- Joins an outrunner's magnet ring to its shaft and gives the propeller its seat. It turns at up to 22,000 rpm and passes 0.35 N m.
- Heights are from the motor's mounting face.
- Steel ring: 33.5 mm outside, 30.6 mm bore, top edge at 16.5 mm.
- Fourteen magnets, 5 mm wide and 1.1 mm thick, line the ring from 7 to 15 mm. They must be evenly spaced without a jig.
- Stator: 28 mm across; windings reach 17.1 mm. The bearing tube ends at 15.5 mm.
- Shaft: 5.535 mm seat above a collar that ends at 16.2 mm.
- Propeller: hub 13.5 mm across, underside at 21.5 mm.
- The motor is cooled by air drawn through it, and each rotor is balanced by adding putty.
- 12,000 a year.

Seat, bore and spigot must run true to each other at 22,000 rpm, so the cap is turned from 7075-T6 and its openings are milled afterwards.

The spigot, 30.56 mm across, bonds into the ring. Its lower 2 mm is cut into fourteen notches of 5.1 mm, each of which takes a magnet with 0.05 mm of play a side. The comb clears the stator by 0.5 mm.

Six spokes, 4.6 mm wide and 2.7 mm deep, leave the top open for air and pass 1.2 mm above the windings. A 2.5 mm hole near each spoke's end takes balancing putty. There 2.1 mm of width remains, for a drive force of only 0.35 / (6 × 0.0128) = 4.6 N a spoke.

The hub runs from the shaft's collar up to a 13 mm propeller seat. Its 5.5 mm bore is a press on the shaft, and 5.3 mm of length helps hold the bell square after a knock.

The model, in CadQuery:

```python
"""Bell cap."""

import math
import cadquery as cq


def cos(degrees):
    return math.cos(math.radians(degrees))


def tan(degrees):
    return math.tan(math.radians(degrees))


GLUE = 0.04  # play of bonded seats
POLES = 14
MAGNET_W = 5
COMB_H, COMB_PLAY = 2, 0.1  # teeth on the cap's spigot stand between the magnets and space them
BELL_D, RING_Z, RING_H = 33.5, 6.5, 10
RING_BORE = 30.6  # leaves a wall that carries the magnets' flux at under 1.7 T
CAP_Z = RING_Z + RING_H
RIM_H, RIM_BORE, SPIGOT_H = 1, 29, 1.5
SPOKES, SPOKE_W, SPOKE_UNDER, SPOKE_TOP, SPOKE_BEVEL = 6, 4.6, 18.3, 21, 0.8
BALANCE_D, BALANCE_R = 2.5, 12.8  # each bonded bell is spun on a balancer and trimmed to 0.08 g mm by epoxy putty in these holes; the putty is left out
SEAT_D, SEAT_Z = 13, 21.5
CAP_BORE = 5.5
CAP_HUB_D = 9
CAP_HUB_Z = 16.2
LEAD_IN = 0.3


def both_sides(half):
    return half + [(x, -y) for x, y in reversed(half) if y]


CAP_FOOT = CAP_Z - SPIGOT_H - COMB_H
CAP_OUTSIDE = [((RING_BORE - GLUE) / 2 - 0.2, CAP_FOOT), ((RING_BORE - GLUE) / 2, CAP_FOOT + 0.2), ((RING_BORE - GLUE) / 2, CAP_Z), (BELL_D / 2, CAP_Z)]
CAP_TOP = [(BELL_D / 2, SPOKE_TOP - SPOKE_BEVEL), (BELL_D / 2 - SPOKE_BEVEL, SPOKE_TOP), (SEAT_D / 2 + SEAT_Z - SPOKE_TOP, SPOKE_TOP), (SEAT_D / 2, SEAT_Z)]
CAP_INSIDE = [(CAP_BORE / 2, SEAT_Z), (CAP_BORE / 2, CAP_HUB_Z + LEAD_IN), (CAP_BORE / 2 + LEAD_IN, CAP_HUB_Z), (CAP_HUB_D / 2, CAP_HUB_Z), (CAP_HUB_D / 2, SPOKE_UNDER),
              (RIM_BORE / 2, SPOKE_UNDER), (RIM_BORE / 2, CAP_FOOT)]


def cap_window():
    """The opening between two spokes, about +x; it runs out through the rim's top."""
    half, reach, hub = 180 / SPOKES, BELL_D / 2 + 4, SEAT_D / 2 + 0.8
    width = lambda x: x * tan(half) - SPOKE_W / 2 / cos(half)
    return (
        cq.Workplane("XY", origin=(0, 0, CAP_Z + RIM_H))
        .polyline(both_sides([(hub, width(hub)), (reach, width(reach))]))
        .close()
        .extrude(SEAT_Z)
        .edges("|Z")
        .fillet(1.3)
    )


window = cap_window()
balance_holes = (
    cq.Workplane("XY", origin=(0, 0, SPOKE_UNDER))
    .polarArray(BALANCE_R, 0, 360, SPOKES)
    .circle(BALANCE_D / 2)
    .extrude(SEAT_Z)
)
# the magnets' notches
notches = (
    cq.Workplane("XY", origin=(0, 0, CAP_FOOT))
    .polarArray(RIM_BORE / 2, 0, 360, POLES)
    .rect(3, MAGNET_W + COMB_PLAY)
    .extrude(COMB_H)
)

cap = (
    cq.Workplane("XZ")
    .polyline(CAP_OUTSIDE + CAP_TOP + CAP_INSIDE)
    .close()
    .revolve(360, (0, 0, 0), (0, 1, 0))
)
for i in range(SPOKES):
    cap = cap.cut(window.rotate((0, 0, 0), (0, 0, 1), (i + 0.5) * 360 / SPOKES))
cap = cap.cut(balance_holes).cut(notches)

result = cap
```
